- Brings all supply lines onto a cutting machine's frame. Datum: the outer flank of a side tube, and the centre height of a box behind the panel.
- The tube spans 19 to 69 mm height. It has M5 threads 52 and 22 mm in front of the panel's face, at 55 and 34 mm height.
- The box is 100 x 150 mm, centred 58 mm out, with M4 screws at 44 x 69 mm each way. Its glands stand in three columns and four rows at 30 mm pitch, one behind each socket.
- Sockets: three M20 x 1, eight M12 x 1, one M8 x 1.
- Outside the box: unions M16 x 1 (gas) and two M12 x 1 (water), an M5 earth stud, and a 12 mm fibre whose fitted plug is far wider.
- A lead may be pulled with 50 N.
- Dust and leaking water must be expected.
- 20 a year.

Electrics and water must not share a space, so the twelve sockets sit on the box's 30 mm grid, and everything else goes in a column outside the box, 126 mm from the tube. Water is lowest, where a leak drips clear.

The panel is 3 mm S235, 160 mm high, laser cut with one fold. The short leg is screwed to the tube's flank; the face reaches 145 mm out. Sockets, unions, stud and box screws go into threads tapped in the sheet, so none needs a nut inside. Zinc plating follows.

The fibre's plug cannot pass a hole of sensible size. Its 20 mm grommet hole therefore opens to the top edge through a 13 mm slot, and the 12 mm fibre is laid in from above.

A 50 N pull at the outer column gives 6.3 N m at the fold. If only the 50 mm backed by the tube resists, that is 84 MPa.

The model, in CadQuery:

```python
"""Connector panel, in the machine's coordinates: the tube's outer flank is at x = 800, the panel's front face at y = 600 and the box's centre at z = 663."""

import cadquery as cq

SPAN = 1500
SIDE_TUBE = (100, 50, 5, 7.5)
BRACKET_SHEET = 3
PANEL_Y = 600
PANEL_END = 945
PANEL_Z = (583, 743)
PANEL_SCREWS = ((548, 718), (578, 697))
BOX_AT = (858, 663)
BOX_SCREW = (44, 69)
SOCKET_PITCH = 30
HOSE_X, HOSE_ZS, PANEL_EARTH_Z = 926, {"fibre": 712, "gas": 675, "water in": 620, "water out": 598}, 646
POWER_THREAD = 20
SIGNAL_THREAD = 12
SMALL_THREAD = 8
GAS_UNION = (16, 10)
WATER_UNION = (12, 6)
GROMMET_HOLE = 20
FIBRE_SLOT = 13
CLEARANCE = {2: 2.4, 2.5: 2.9, 3: 3.4, 4: 4.5, 5: 5.5, 6: 6.6}
FLANK_X = (SPAN + SIDE_TUBE[0]) / 2


def corners(x, y):
    return [(i * x, j * y) for i in (-1, 1) for j in (-1, 1)]


AXIS_ROWS = [[(f"{axis} power", POWER_THREAD), (f"{axis} encoder", SIGNAL_THREAD), (f"{axis} switch", SIGNAL_THREAD)] for axis in "ZXY"]
HEAD_ROW = [("focus", SIGNAL_THREAD), ("valve", SIGNAL_THREAD), ("sensor", SMALL_THREAD)]
SOCKET_ROWS = AXIS_ROWS[:2] + [HEAD_ROW] + AXIS_ROWS[2:]
SOCKETS = [socket for row in SOCKET_ROWS for socket in row]
BOX_GRID = [(column * SOCKET_PITCH, row * SOCKET_PITCH) for row in (1.5, 0.5, -0.5, -1.5) for column in (-1, 0, 1)]
UNIONS = [("gas", GAS_UNION[0]), ("water in", WATER_UNION[0]), ("water out", WATER_UNION[0])]
# places on the panel, in x and z
PORTS = {lead: (BOX_AT[0] + x, BOX_AT[1] + z) for (lead, _), (x, z) in zip(SOCKETS, BOX_GRID)} | {lead: (HOSE_X, z) for lead, z in HOSE_ZS.items()}
PANEL_BACK = PANEL_Y + BRACKET_SHEET
PANEL_EARTH, BOX_THREADS = (HOSE_X, PANEL_EARTH_Z), [(BOX_AT[0] + x, BOX_AT[1] + z) for x, z in corners(*BOX_SCREW)]

t, (x, z) = BRACKET_SHEET, PORTS["fibre"]
bend = 2 * t  # outside radius

# bent sheet seen on edge
panel = (
    cq.Workplane("XY", origin=(0, 0, PANEL_Z[0]))
    .moveTo(FLANK_X, PANEL_SCREWS[0][0] - 12)
    .lineTo(FLANK_X, PANEL_BACK - bend)
    .tangentArcPoint((FLANK_X + bend, PANEL_BACK), relative=False)
    .lineTo(PANEL_END, PANEL_BACK)
    .lineTo(PANEL_END, PANEL_Y)
    .lineTo(FLANK_X + bend, PANEL_Y)
    .tangentArcPoint((FLANK_X + t, PANEL_BACK - bend), relative=False)
    .lineTo(FLANK_X + t, PANEL_SCREWS[0][0] - 12)
    .close()
    .extrude(PANEL_Z[1] - PANEL_Z[0])
)

flank = cq.Workplane("YZ", origin=(FLANK_X, 0, 0))
panel = panel.cut(flank.pushPoints(PANEL_SCREWS).circle(CLEARANCE[5] / 2).extrude(t))

back = cq.Workplane("XZ", origin=(0, PANEL_BACK, 0))
panel = panel.cut(back.pushPoints([PANEL_EARTH]).circle(5 / 2).extrude(t))
panel = panel.cut(back.pushPoints(BOX_THREADS).circle(4 / 2).extrude(t))
for lead, d in SOCKETS + UNIONS:
    panel = panel.cut(back.pushPoints([PORTS[lead]]).circle(d / 2).extrude(t))
panel = panel.cut(back.pushPoints([PORTS["fibre"]]).circle(GROMMET_HOLE / 2).extrude(t))

# the fibre is laid in from above: its plug passes no hole
panel = panel.cut(back.center(x, (z + PANEL_Z[1]) / 2).rect(FIBRE_SLOT, PANEL_Z[1] - z).extrude(t))

result = panel
```
